Holds an encoder's lamp, slit and circuit board on a motor's rear bracket, near 90 °C. Millimetres rearwards from the bracket's recess floor; 20,000 a year.

1. Recess: 30.6 round. M2 threads at radius 13.1 (65°, 180°, 295°) for the board's screws, and at 12 (150°, 330°) for M2 × 6 screws; 2 mm hole at 13 (30°).
2. Turning parts: hub collar, 11 round, up to 1.1; disc, 21 round, from 6.2.
3. Slit: glass, 3.6 × 3.2 × 0.4 with one cut corner, at radius 8.4, 240°, rear face at 5.8.
4. Lamp: 3.2 round, on the slit's axis, body from 1 to 4.6, lens to 5.1. It enters from the front; two 0.4 mm legs, 2 apart, run outwards to radius 13.2 and rise to the board.
5. Board: front face at 8.5, 1 thick, 31.8 round; a 1.4 mm hole and a slot at radius 13.3, 270° and 90°.

Lamp, slit and board must keep their places when warm, so one moulding holds all three. PPS-GF40 stays stiff and stable at this heat.

The 1.8 mm base is 30.54 mm round and centres itself in the recess; a peg clocks it. Two screws of its own, on pads low enough to clear the disc, hold it with the board off.

A tower 5.3 mm square holds the lamp in a tapered pocket below a 2.2 mm aperture. The slit's pocket above is 0.3 deep with one cut corner, so the glass goes in one way only and stands 0.1 proud, 0.4 from the disc. A groove under the base leads the lamp's legs out.

Three 8.5 mm posts carry the board and pass its screws. They stand 0.6 mm outside the disc. Two pillars with pegs locate the board but stop 0.1 short, so it rests on the posts alone. Posts and tower taper for the mould, and a flat on the rim takes the gate.

CAD program (build123d, mm):

```python
"""Encoder support. Its rim centres it and a peg clocks it. Three posts carry the board and two pegs locate it; a tower holds the lamp under the reticle's pocket."""

import math
from build123d import *

DRAFT = 1
LEAD_IN = 0.3
RECESS_D = 30.6
SUPPORT_D, SUPPORT_BORE, SUPPORT_T, SUPPORT_FLAT = RECESS_D - 0.06, 12, 1.8, 14.4
PAD_R, PAD_D, PAD_H, PAD_ANGLES = 12, 4.6, 2.4, (150, 330)  # under the support's own screws
DOWEL_R, DOWEL_ANGLE, DOWEL_HOLE, DOWEL_H, DOWEL_PLAY = 13, 30, 2, 1.6, 0.05  # a peg clocks the support in the bracket
PILLAR_R = 13.3
PILLAR_D = 2.6
PILLAR_SHORT = 0.1
BOARD_PEG_HOLE = 1.4
POST_R, POST_D, POST_H, POST_HOLE, POST_ANGLES = 13.1, 4.1, 8.5, 2.2, (65, 180, 295)
TRACK_R, TRACK_ANGLE = 8.4, 240
TOWER_W, TOWER_R, TOWER_H, APERTURE = 5.3, 0.8, 5.4, 2.2
LAMP_D = 3.2
LAMP_PLAY = 0.1
LAMP_TOP = 4.6
LEG_R = 13.2
LEG_GROOVE_W, LEG_GROOVE_H, LEG_WINDOW = 3, 1, 1.2
SLIT_L = 3.6
SLIT_W = 3.2
SLIT_KEY = 0.6
SLIT_PLAY = 0.04
SLIT_POCKET = 0.3
BOARD_T = 1
ON_BASE = (Align.CENTER, Align.CENTER, Align.MIN)
FROM_END = (Align.MIN, Align.CENTER, Align.MIN)


def polar(radius, angle):
    return radius * math.cos(math.radians(angle)), radius * math.sin(math.radians(angle))


def tan(angle):
    return math.tan(math.radians(angle))


POSTS = [polar(POST_R, a) for a in POST_ANGLES]
PADS = [polar(PAD_R, a) for a in PAD_ANGLES]
DOWEL = polar(DOWEL_R, DOWEL_ANGLE)
PILLARS = [(0, -PILLAR_R), (0, PILLAR_R)]


def outline(corners, plane=Plane.XY):
    """A closed outline through corners (u, v) or (u, v, radius)."""
    with BuildSketch(plane) as sketch:
        Polygon(*[c[:2] for c in corners], align=None)
        for u, v, radius in (c for c in corners if len(c) > 2):
            fillet(sketch.vertices().sort_by_distance((u, v, 0))[0], radius)
    return sketch.sketch


def half_section(corners):
    """The section of a round piece, from corners (radius, z)."""
    return outline(corners, Plane.XZ)


def drafted(sketch, length, angle=DRAFT):
    """A sketch drawn out along its normal; its sides lean in by the angle as they leave it."""
    face = sketch.faces()[0]
    start = Plane(origin=face.center(), z_dir=face.normal_at() * math.copysign(1, length))
    with BuildPart() as prism:
        extrude(sketch, amount=length)
        draft([f for f in prism.faces() if abs(f.normal_at().dot(start.z_dir)) < 0.5], start, angle)
    return prism.part


def spigot(diameter, foot, end):
    """A register that stands on a face, with its lead-in."""
    short = end - math.copysign(LEAD_IN, end - foot)
    return [(0, foot), (diameter / 2, foot), (diameter / 2, short), (diameter / 2 - LEAD_IN, end), (0, end)]


def support_holes():
    """The holes in posts and pads, and the lamp's pocket with the way for its legs."""
    with BuildPart() as holes:
        with Locations(POSTS):
            Cone(POST_HOLE / 2 + POST_H * tan(DRAFT / 2), POST_HOLE / 2, POST_H, align=ON_BASE)
        with Locations(PADS):
            Cylinder(POST_HOLE / 2, PAD_H, align=ON_BASE)
        with PolarLocations(TRACK_R, 1, TRACK_ANGLE):
            Cone((LAMP_D + 2 * LAMP_PLAY) / 2, (LAMP_D + LAMP_PLAY) / 2, LAMP_TOP, align=ON_BASE)
            Cylinder(APERTURE / 2, TOWER_H, align=ON_BASE)
            Box(LEG_R - TRACK_R, LEG_GROOVE_W, LEG_GROOVE_H, align=FROM_END)
            with Locations((LEG_R - TRACK_R, 0)):
                Box(LEG_WINDOW, LEG_GROOVE_W, SUPPORT_T, align=ON_BASE)
    return holes.part


def slit_plan(play=0):
    """One cut corner lets the reticle into its pocket one way only."""
    x, y = (SLIT_L + play) / 2, (SLIT_W + play) / 2
    return outline([(-x, -y), (x, -y), (x, y - SLIT_KEY), (x - SLIT_KEY, y), (-x, y)])


track = Rot(0, 0, TRACK_ANGLE) * Pos(TRACK_R, 0)
with BuildSketch() as tower:
    with Locations(track):
        RectangleRounded(TOWER_W, TOWER_W, TOWER_R)
with BuildPart() as support:
    with BuildSketch():
        Circle(SUPPORT_D / 2)
        split(bisect_by=Plane.YZ.offset(SUPPORT_FLAT), keep=Keep.BOTTOM)  # for the gate
        Circle(SUPPORT_BORE / 2, mode=Mode.SUBTRACT)
        add(tower.sketch)
    extrude(amount=SUPPORT_T)
    add(drafted(Pos(0, 0, SUPPORT_T) * tower.sketch, TOWER_H + SLIT_POCKET - SUPPORT_T, DRAFT / 2))
    extrude(track * Pos(0, 0, TOWER_H) * slit_plan(SLIT_PLAY), amount=SLIT_POCKET, mode=Mode.SUBTRACT)
    for places, d, top in ((POSTS, POST_D, POST_H), (PADS, PAD_D, PAD_H), (PILLARS, PILLAR_D, POST_H - PILLAR_SHORT)):
        with Locations([(x, y, SUPPORT_T) for x, y in places]):
            Cone(d / 2, d / 2 - (top - SUPPORT_T) * tan(DRAFT / 2), top - SUPPORT_T, align=ON_BASE)
    with Locations([(x, y, POST_H - PILLAR_SHORT) for x, y in PILLARS]):
        add(revolve(half_section(spigot(BOARD_PEG_HOLE - DOWEL_PLAY, 0, BOARD_T + LEAD_IN)), mode=Mode.PRIVATE))
    with Locations(DOWEL):
        add(revolve(half_section(spigot(DOWEL_HOLE - DOWEL_PLAY, 0, -DOWEL_H)), mode=Mode.PRIVATE))
    add(support_holes(), mode=Mode.SUBTRACT)

result = support.part
```
